Wire turning round the end of a stator tooth needs an insulating former. Both ends of twelve teeth take the same piece: 480,000 a year.

Datum: the tooth's end face, z = 0, outward positive; motor axis at y = 0, tooth centre at x = 0.

- Tooth 6.4 wide, y = 21.9 to 32.3; two holes of 1.2 at (±4, 33.5).
- Slot liners, 0.2 thick, cover the tooth's flanks and lap 2.5 past the end face.
- Winding: 0.53 wire, building up 2.1 at y = 22.3 and 4.6 at y = 32.
- At one end, two 1 mm terminal pins at (±4, 33.4) are pressed in 3 deep, their shoulder at z = 8. Three turns of wire are wrapped on each.
- A circuit board rests at z = 9.8.
- Room: rotor bore at radius 20.5; a ring begins at radius 34.3, and at 33.5 on the tooth's centre line; it is cut out round the pins to radius 1.45.
- About 140 °C, then soldering and resin casting.

Soldering heat next to the plastic and 140 °C in service point to PPS-GF40, injection moulded with a straight pull.

The foot, 2.7 mm high, has the tooth's own width, so the liners run on flat over it. Above them the crown widens to 6.8 mm, flush with the liners' outer faces, and rounds off at R1.3 for the wire.

Two walls hold the winding. The crown is 4.2 mm high, so the coil reaches 6.3 mm at the inner wall and 8.8 mm at the outer. The walls are 7.3 and 9.8 mm, a millimetre more each, and the outer one carries the board. It is notched above the pin bosses: three wraps take 1.6 mm from z = 8 and end just under the board.

Two tapered pegs locate the cap on the tooth until the wire holds it. Two pockets from below keep the foot from being a solid block that sinks as it cools.

The model, in build123d:

```python
"""End cap."""

import functools
from build123d import *

tooth_w = 6.4
tooth_root = 32.3
liner_t = 0.2
liner_from = 22
liner_lap = 2.5  # past each end of the stack, over the end cap's foot
coil_x = tooth_w / 2 + liner_t  # the winding lies on the liner
cap_foot = liner_lap + 0.2
cap_floor, cap_crown, cap_wall = 4.2, 1.3, 1.1
cap_inner_h, cap_outer_h = 7.3, 9.8
cap_widths = (10.4, 14.4)
cap_pocket, cap_pockets_at = (3.6, 4), (24.6, 29.7)
cap_peg, cap_peg_hole, cap_peg_len = (4, 33.5), 1.2, 1.5  # two pegs locate the cap on the tooth
pin_at = (4, 33.4)
pin_d = 1
pin_in = 3
pin_boss_r, pin_boss_h = 1.35, 8
UP = (Align.CENTER, Align.CENTER, Align.MIN)
DOWN = (Align.CENTER, Align.CENTER, Align.MAX)


def pair(x, y):
    return [(x, y), (-x, y)]


def outline(corners):
    """A face through corners (x, y) or (x, y, radius)."""
    with BuildSketch() as face:
        Polygon(*[c[:2] for c in corners], align=None)
        for radius in sorted({c[2] for c in corners if len(c) > 2 and c[2]}):
            wanted = [Vector(*c[:2]) for c in corners if c[2:] == (radius,)]
            fillet([v for v in face.vertices() if any((v.center() - w).length < 1e-5 for w in wanted)], radius)
    return face.sketch


@functools.cache
def make_end_cap():
    """Pegged to the tooth's end at z = 0. Its foot carries the slot's outline on, and the liners lap over it."""
    inner, outer = liner_from - cap_wall, tooth_root + cap_wall
    with BuildPart() as cap:
        with BuildSketch():
            for wide, start, stop in ((cap_widths[0], inner, liner_from), (tooth_w, liner_from, tooth_root), (cap_widths[1], tooth_root, outer)):
                with Locations((0, (start + stop) / 2)):
                    Rectangle(wide, stop - start)
            with Locations(*pair(*pin_at)):
                Circle(pin_boss_r)
            with Locations(*pair(tooth_w / 2 + 4, tooth_root - 1)):
                Rectangle(8, 2, mode=Mode.SUBTRACT)
        extrude(amount=cap_foot)
        # above the liners: two walls, and the crown that the wire turns over
        for wide, start, stop, high, corner in ((cap_widths[0], inner, liner_from + liner_t, cap_inner_h, 1.5), (cap_widths[1], tooth_root - liner_t, outer, cap_outer_h, 0.6)):
            with BuildPart() as wall:
                with BuildSketch(Plane.XY.offset(cap_foot)):
                    with Locations((0, (start + stop) / 2)):
                        Rectangle(wide, stop - start)
                extrude(amount=high - cap_foot, taper=0.6)
                fillet(wall.edges().filter_by(Axis.Y).group_by(Axis.Z)[-1], corner)
        with BuildSketch(Plane.XZ.offset(-liner_from)):
            add(outline([(-coil_x, cap_foot), (coil_x, cap_foot), (coil_x, cap_floor, cap_crown), (-coil_x, cap_floor, cap_crown)]))
        extrude(amount=tooth_root - liner_from, dir=(0, 1, 0))
        # bosses for the terminal pins, with room above them for the wire's wrap
        with Locations(*[(x, y, cap_foot) for x, y in pair(*pin_at)]):
            Cone(pin_boss_r, pin_boss_r - 0.05, pin_boss_h - cap_foot, align=UP)
        with Locations(*[(x, y, pin_boss_h) for x, y in pair(*pin_at)]):
            Box(2 * pin_boss_r + 0.1, 4, cap_outer_h, align=UP, mode=Mode.SUBTRACT)
            Cylinder(pin_d / 2, pin_in, align=DOWN, mode=Mode.SUBTRACT)
        with BuildSketch():
            with Locations(*[(0, y) for y in cap_pockets_at]):
                RectangleRounded(*cap_pocket, 0.6)
        extrude(amount=cap_foot, mode=Mode.SUBTRACT)
        with Locations(*pair(*cap_peg)):
            Cone(cap_peg_hole / 2 - 0.1, cap_peg_hole / 2 - 0.02, cap_peg_len, align=DOWN)
    return cap.part


result = make_end_cap()
```
